- Left end of a printer's lifting bridge; carries about 9 N.
- Datum: column axis, underside z = 0; x towards the bridge's middle, y back.
- Column: 8 mm, two bushings 15 × 24 mm.
- Lift: at x −31, a 7.94 mm screw; its nut, 12.7 across flats and 6.7 high, supports the end from z = 0.
- Bridge rods: 8 mm, y −21, z 9 and 35, ending at x −15.
- Motor: 42.3 square, M3 on 31 square, pilot 22; face y 37, axis x 8, z 20.9, shaft forwards with a 20 mm pulley. Belt at y 19 pulls 50 N towards +x.
- Switch on z 44: 2.2 mm screws at x 4.7, y 17.25 and 26.75.
- Stop: adjustable M3 × 35 screw at (−18.5, 39.5), tip z −19.
- Cable clips, 2.9 mm screws: (−45.5, 0, 22) facing out; (−19.5, −5, 44) facing up.
- Ahead of y 24, the carriage comes to x 10.
- 200 a year.

Alignment of column and rods matters most, so one ABS block, 44 mm high, holds both. It is printed top down. The bushings' bore then stands upright and comes out round enough for a press fit; the 24 mm deep rod sockets lie flat and are reamed.

The bushings rest on a ledge at z 2, and the upper one stands 6 mm proud. The nut sits in a hexagon pocket open below.

The motor's plate is 5 mm thick and stands behind the block on a 10 mm side wall, leaving 21 mm for pulley and belt. Belt pull acts 18 mm ahead of the motor's face, 0.9 N·m, and lifts its inner edge. Two screws there hold it with about 25 N between them. The shaft's opening is pointed, to print without support.

A rib across the top joins block and plate and carries the switch. The stop screw runs down a boss on the wall, through a trapped nut.

CAD program (CadQuery, mm):

```python
"""Bridge motor end."""

from math import cos, pi, radians, sin, sqrt, tan
import cadquery as cq

RIGHT = cq.Vector(1, 0, 0)
BACK = cq.Vector(0, 1, 0)
UP = cq.Vector(0, 0, 1)
DOWN = cq.Vector(0, 0, -1)
ROD_SEAT_SHORT = 0.28
STUD_D = 7.94
STUD_NUT_FLATS, STUD_NUT_H = 12.7, 6.7
BUSH_D = 15
ROD_SEAT = 7.94
BUSH_SEAT = BUSH_D - 0.08
NUT_FLATS = {3: 5.5, 4: 7, 8: 13}
LOCK_NUT_H = {3: 4, 4: 5, 8: 9.2}
CLEAR = {3: 3.4, 4: 4.5, 8: 8.4}
PILOT = {2.2: 1.7, 2.9: 2.3}
TRAP_PLAY, LEAD_IN = 0.3, 0.5
CABLE_CLIP_W = 8
CABLE_CLIP_PILOT_L = 8.6
MOTOR_W = 42.3
MOTOR_HOLES = 31
MOTOR_PILOT_D = 22
MOTOR_OPENING, MOTOR_PLATE_T = MOTOR_PILOT_D + 1, 5
BELT_PITCH = 5.08
SWITCH_HOLES = 9.5
SWITCH_TRIP = 8.3
COLUMN_X = 105
SCREW_OFFSET = 31
PULLEY_TEETH = 10
PULLEY_R = PULLEY_TEETH * BELT_PITCH / (2 * pi)
BRIDGE_Z, END_H, END_INSIDE, END_FRONT, END_OUTSIDE, END_CORNER_R = 206, 44, -9, -30, 22, 3
NUT_HOUSING_R, MOTOR_END_BACK, BUSH_LEDGE = 13, 11, 2
X_ROD_Y, X_ROD_ZS, X_ROD_L = -21, (241, 215), 240
X_BELT_Z = 235
X_MOTOR_X, X_MOTOR_Y, X_MOTOR_Z = -97, 37, X_BELT_Z - PULLEY_R
BRIDGE_CLIP_AT, LOOP_CLIP_AT = (-150.5, 0, 228), (-124.5, -5, BRIDGE_Z + END_H)
STOP_SCREW_AT = (-123.5, 39.5)
STOP_NUT_Z = 4
STOP_NUT_TOP = STOP_NUT_Z + LOCK_NUT_H[3] + TRAP_PLAY
CARRIAGE_X = 25
ARM_LUG_X = (3, 13)
X_REACH = 70
X_RANGE = (-X_REACH - CARRIAGE_X, X_REACH - CARRIAGE_X)
X_SWITCH_AT = (ARM_LUG_X[0] + X_RANGE[0] - SWITCH_TRIP, 22, BRIDGE_Z + END_H)


def block(xs, ys, zs):
    size = [abs(b - a) for a, b in (xs, ys, zs)]
    return cq.Workplane("XY").box(*size, centered=False).translate((min(xs), min(ys), min(zs)))


def boss(at, axis, d, length):
    return cq.Workplane(cq.Plane(origin=at, normal=axis)).circle(d / 2).extrude(length)


def cone(at, axis, wide, narrow, length):
    return cq.Workplane(obj=cq.Solid.makeCone(wide / 2, narrow / 2, length, cq.Vector(at), axis))


def taper(at, axis, wide, narrow):
    """A 45 degree funnel."""
    return cone(at, axis, wide, narrow, (wide - narrow) / 2)


def bore(at, axis, d, depth, lead_in=0):
    tool = boss(at, axis, d, depth)
    if lead_in:
        tool = tool.union(taper(at, axis, d + 2 * lead_in, d))
    return tool


def drill_point(d):
    return d / 2 / tan(radians(59))


def rod_socket(at, axis, depth):
    """The rod's chamfer seats in the drill's point."""
    point_at = cq.Vector(at) + axis * (depth - ROD_SEAT_SHORT)
    return bore(at, axis, ROD_SEAT, depth - ROD_SEAT_SHORT, LEAD_IN).union(
        cone(point_at, axis, ROD_SEAT, 0, drill_point(ROD_SEAT))
    )


def both(half):
    return (-half, half)


def bridge_end(back):
    """A right-handed end about its column: sockets for the X rods, a bore for two LM8UU, and the housing that rests on the Z nut."""
    lean = radians(42)
    housing_back_x = SCREW_OFFSET - sqrt(NUT_HOUSING_R**2 - back**2)
    end = (
        cq.Workplane("XY")
        .moveTo(END_INSIDE, END_FRONT)
        .lineTo(END_OUTSIDE, END_FRONT)
        .lineTo(SCREW_OFFSET + NUT_HOUSING_R * sin(lean), -NUT_HOUSING_R * cos(lean))
        .threePointArc((SCREW_OFFSET + NUT_HOUSING_R, 0), (housing_back_x, back))
        .lineTo(END_INSIDE, back)
        .close()
        .extrude(END_H)
        .edges("|Z")
        .filter(lambda e: e.Center().x < END_OUTSIDE + 1)
        .fillet(END_CORNER_R)
    )
    end = end.cut(bore((0, 0, END_H), DOWN, BUSH_SEAT, END_H - BUSH_LEDGE, 0.3))
    end = end.cut(taper((0, 0, BUSH_LEDGE), DOWN, BUSH_SEAT, BUSH_SEAT - 2 * BUSH_LEDGE))
    end = end.cut(bore((SCREW_OFFSET, 0, 0), UP, STUD_D + 1.5, END_H))
    nut_trap = (
        cq.Workplane("XY", origin=(SCREW_OFFSET, 0, 0))
        .transformed(rotate=(0, 0, 30))
        .polygon(6, (STUD_NUT_FLATS + TRAP_PLAY) / cos(radians(30)))
        .extrude(STUD_NUT_H)
    )
    end = end.cut(nut_trap)
    for z in X_ROD_ZS:
        end = end.cut(rod_socket((END_INSIDE, X_ROD_Y, z - BRIDGE_Z), RIGHT, X_ROD_L / 2 - COLUMN_X - END_INSIDE))
    return end


x, z, plate = X_MOTOR_X + COLUMN_X, X_MOTOR_Z - BRIDGE_Z, X_MOTOR_Y - MOTOR_PLATE_T
stop_x, stop_y, switch_x = STOP_SCREW_AT[0] + COLUMN_X, STOP_SCREW_AT[1], X_SWITCH_AT[0] + COLUMN_X
clip, loop_clip = (cq.Vector(at) + cq.Vector(COLUMN_X, 0, -BRIDGE_Z) for at in (BRIDGE_CLIP_AT, LOOP_CLIP_AT))

end = (
    bridge_end(MOTOR_END_BACK)
    .mirror("YZ")
    .union(block((stop_x - 5, x + MOTOR_W / 2), (plate, X_MOTOR_Y), (0, END_H)))  # motor plate and its wall
    .union(block((stop_x - 5, stop_x + 5), (MOTOR_END_BACK - 1, stop_y), (0, END_H)))
    .union(boss((stop_x, stop_y, 0), UP, 10, END_H))
    .union(block((switch_x - 10, switch_x + 4), (MOTOR_END_BACK - END_CORNER_R, plate), (END_H - 9, END_H)))  # rib under the switch
)

# passes the pulley, and is pointed to print without support
opening_r = MOTOR_OPENING / 2
flank = opening_r / sqrt(2)
opening = (
    cq.Workplane("XZ", origin=(x, plate, z))
    .moveTo(-flank, -flank)
    .lineTo(0, -2 * flank)
    .lineTo(flank, -flank)
    .threePointArc((0, opening_r), (-flank, -flank))
    .close()
    .extrude(-MOTOR_PLATE_T)
)
end = end.cut(opening)
for v in both(MOTOR_HOLES / 2):  # on the side that the belt's pull lifts
    end = end.cut(bore((x + MOTOR_HOLES / 2, plate, z + v), BACK, CLEAR[3], MOTOR_PLATE_T))

end = end.union(block((clip.x, clip.x + 4), both(CABLE_CLIP_W / 2), (clip.z - 5, END_H)))  # pad for the loom's clip
end = end.cut(bore(clip, RIGHT, PILOT[2.9], CABLE_CLIP_PILOT_L))
end = end.cut(bore(loop_clip, DOWN, PILOT[2.9], CABLE_CLIP_PILOT_L))
for y in both(SWITCH_HOLES / 2):
    end = end.cut(bore((switch_x, X_SWITCH_AT[1] + y, END_H), DOWN, PILOT[2.2], 8))

end = end.cut(bore((stop_x, stop_y, 0), UP, CLEAR[3], END_H))
end = end.cut(bore((stop_x, stop_y, END_H), DOWN, 6.2, END_H - 13))
for taper_z, wide in ((13, 6.2), (STOP_NUT_Z, NUT_FLATS[3] + TRAP_PLAY - 0.1)):
    end = end.cut(taper((stop_x, stop_y, taper_z), DOWN, wide, CLEAR[3]))
end = end.cut(
    block(
        [stop_x + u for u in both((NUT_FLATS[3] + TRAP_PLAY) / 2)],
        (stop_y - 3.4, stop_y + 5),
        (STOP_NUT_Z, STOP_NUT_TOP),
    )
)

result = end
```
